Set flush in the seat of a collapsible stool, this part is both the upper grip, pulled by two fingers with up to 150 N, and the lock that keeps the shut stool closed; it also bears part of a 1,000 N sitter. With depths from its top face, the seat offers a recess of 60.6 mm radius, a ledge at 2.6 mm and a bore of 53 mm radius that ends at 17 mm, with stops that let 7.5 mm posts at (±27.5, ±40.5) turn 45° clockwise, and pips of 1 mm radius, 53 mm out near the x axis, at both ends of the turn. Shut and locked, two ledges on its y axis have their undersides at 39.5 mm and their edges at 48 mm radius, and nothing may go below 48 mm; a tension spring of 1.05 mm wire bears on the axis at 4.9 mm with 20 N. Yearly need: 200,000, for outdoor use.

Weight and spring both press the dial onto the seat's ledge, so a 120 mm plate, 2.6 mm thick at the edge, is enough with a frame of ribs behind it that ends 16.5 mm below the top face. Against the user's pull, four bosses end 0.3 mm below the bore. Large washers screwed to them reach behind its edge, and the same bosses meet the stops.

Two wells, 25 mm across at 55 mm centres, take the fingers but hold rain; the spring's eye sits between them.

The lock is two legs with 3 mm lugs, which overlap the ledges by 2.5 mm. If the stool is shut with the dial at "locked", 35° ramps push the legs aside. Over 37.5 mm of length, a 3 mm leg then strains by 1.5 × 3 × 2.5 / 37.5² = 0.8%, which PP springs back from.

Two thin arms with round noses click past the pips. The part is injection moulded with two slides.

CAD program (CadQuery, mm):

```python
"""Dial."""

from math import radians, tan
import cadquery as cq

CONE = tan(radians(1))
LEAD = tan(radians(35))
SLEEVE_H = 52.5
BASE_H = 38.5
SKIN, PLATE, PLAY = 2.2, 2.5, 0.3  # side walls, flat walls and running clearance
DRAFT = tan(radians(0.75))
FOOT_H = 3
FLOOR_Z = FOOT_H + PLATE
SEAT_R = 128
CLOSED_H = 75
RIB_T = 1.8
PILOT_D = 2.8
BOSS_D = 7.5
PILOT_FLOOR = 3
DECK = CLOSED_H - FLOOR_Z - SLEEVE_H  # depth at which the seat's bore ends
DIAL_R = 60
DIAL_T = 2.6
WELL_D, WELL_X, WELL_H = 25, 27.5, 18
COLLAR_R, WELL_T = 53, 2
WEB_H, WEB_L, CROSS_L, CROSS_PITCH = 16.5, 81, 90, 44  # the dial's frame of ribs with a screw boss at each corner, and two ribs across it
BOSS_H = DECK + PLAY
CLICK_W = 8
CLICK_T = 1.4
CLICK_R = 1
LEG_R = 47.5
LEG_W = 18
LUG = 3
LEDGE_T = 3
LEDGE_Z = BASE_H - LEDGE_T
EYE_L, EYE_T, EYE_H, EYE_W, EYE_Z = 9, 2.4, 8.5, 3, 4.9  # a lug on the dial's back; the spring's loop bears at EYE_Z


def turned(*points, lean=0):
    """A solid of revolution through (r, z) points; it narrows upward by lean."""
    profile = [(r and r - lean * z, z) for r, z in points]
    return cq.Workplane("XZ").polyline(profile).close().revolve(360, (0, 0, 0), (0, 1, 0))


def band(r0, r1, z0, z1, lean=CONE):
    return turned((r0, z0), (r1, z0), (r1, z1), (r0, z1), lean=lean)


def finger(section, width, z0, z1):
    """A strip of a turned section on the -y side: width at z0, and drafted toward z1."""
    tip = width / 2 - abs(z1 - z0) * DRAFT
    return (
        cq.Workplane("XZ")
        .polyline([(-width / 2, z0), (width / 2, z0), (tip, z1), (-tip, z1)])
        .close()
        .extrude(2 * SEAT_R)
        .intersect(section)
    )


def underside(r):
    """A point of a disc's back, which is a flat cone."""
    return r, -DIAL_T - DRAFT * (DIAL_R - r)


def bore(depth):
    return COLLAR_R - DRAFT * (depth - DIAL_T)


def boss(height):
    return band(0, BOSS_D / 2, -height, -1, -DRAFT)


def pilot(height):
    return band(0, PILOT_D / 2, 0, height - PILOT_FLOOR, CONE / 2).translate((0, 0, -height))


def at_corners(body):
    """Copies of a body at the corners of the dial's frame."""
    return cq.Workplane().rarray(2 * WELL_X, WEB_L, 2, 2).eachpoint(lambda loc: body.val().moved(loc))


def eye_core(length=COLLAR_R + 2):
    """The way of the flat core that opens the spring's eye, along a disc's back."""
    spread = (length + EYE_T) * tan(radians(1.5))
    return (
        cq.Workplane("XZ", origin=(0, length, 0))
        .rect(EYE_W + 2 * spread, 2 * (EYE_Z + spread))
        .extrude(length + EYE_T, taper=1.5)
    )


def finger_wells(wall, top):
    return (
        cq.Workplane(origin=(0, 0, top))
        .pushPoints([(WELL_X, 0), (-WELL_X, 0)])
        .circle(WELL_D / 2 + wall)
        .extrude(-WELL_H - wall - top, taper=2)
        .edges("<Z")
        .fillet(3 + wall)
    )


def finger_plate(features):
    """A disc with two finger wells, and with these features and the spring's eye on its back."""
    plate = (
        turned((0, 0), (DIAL_R - 0.1, 0), underside(DIAL_R), underside(EYE_L), (0, underside(EYE_L)[1]))
        .edges(">Z")
        .fillet(0.8)
    )
    rims = cq.selectors.BoxSelector(
        (-WELL_X - WELL_D, -WELL_D, -0.1), (WELL_X + WELL_D, WELL_D, 0.1), boundingbox=True
    )
    return (
        cq.Workplane(origin=(0, 0, -1))
        .rect(EYE_L, EYE_T)
        .extrude(1 - EYE_H, taper=0.75)
        .union(features)
        .cut(eye_core())
        .union(plate)
        .union(finger_wells(WELL_T, -1))
        .cut(finger_wells(0, 0))
        .edges(rims)
        .fillet(1)
    )


LUG_Z = LEDGE_Z - 2 * PLAY - CLOSED_H
NOSE_AT = bore(DECK) - PLAY - CLICK_R

# Ribs and screw bosses
back = (
    cq.Workplane(origin=(0, 0, -1))
    .rarray(2 * WELL_X, 1, 2, 1)
    .rect(RIB_T, WEB_L)
    .extrude(1 - WEB_H, taper=0.75)
    .rarray(1, WEB_L, 1, 2)
    .rect(2 * WELL_X + RIB_T, RIB_T)
    .extrude(1 - WEB_H, taper=0.75)
    .rarray(1, CROSS_PITCH, 1, 2)
    .rect(CROSS_L, SKIN)
    .extrude(1 - WEB_H, taper=0.75)
    .union(at_corners(boss(BOSS_H)))
)

# Two springy lock legs; if the stool is shut with the dial at "locked", their ramps latch them under the ledges
foot = LUG_Z - 1 - (LUG + 1) / LEAD
leg = turned(
    (LEG_R - 3, -1),
    (LEG_R, -1),
    (LEG_R, LUG_Z),
    (LEG_R + LUG, LUG_Z),
    (LEG_R + LUG, LUG_Z - 1),
    (LEG_R - 1, foot),
    (LEG_R - 2.2, foot),
)
leg = finger(leg, LEG_W, -1, foot)
for angle in (0, 180):
    back = back.union(leg.rotate((0, 0, 0), (0, 0, 1), angle))

# Detent arms with round noses
face = NOSE_AT + 0.3
arm = turned((face - CLICK_T - 0.15, -1), (face + 0.15, -1), (face, -DECK), (face - CLICK_T, -DECK))
arm = finger(arm, CLICK_W, -1, -DECK)
for angle in (90, 270):
    back = back.union(arm.rotate((0, 0, 0), (0, 0, 1), angle))
nose = band(0, CLICK_R + DRAFT * DECK, -DECK, -1, -DRAFT)
for x in (NOSE_AT, -NOSE_AT):
    back = back.union(nose.translate((x, 0, 0)))

dial = finger_plate(back).cut(at_corners(pilot(BOSS_H)))

result = dial
```
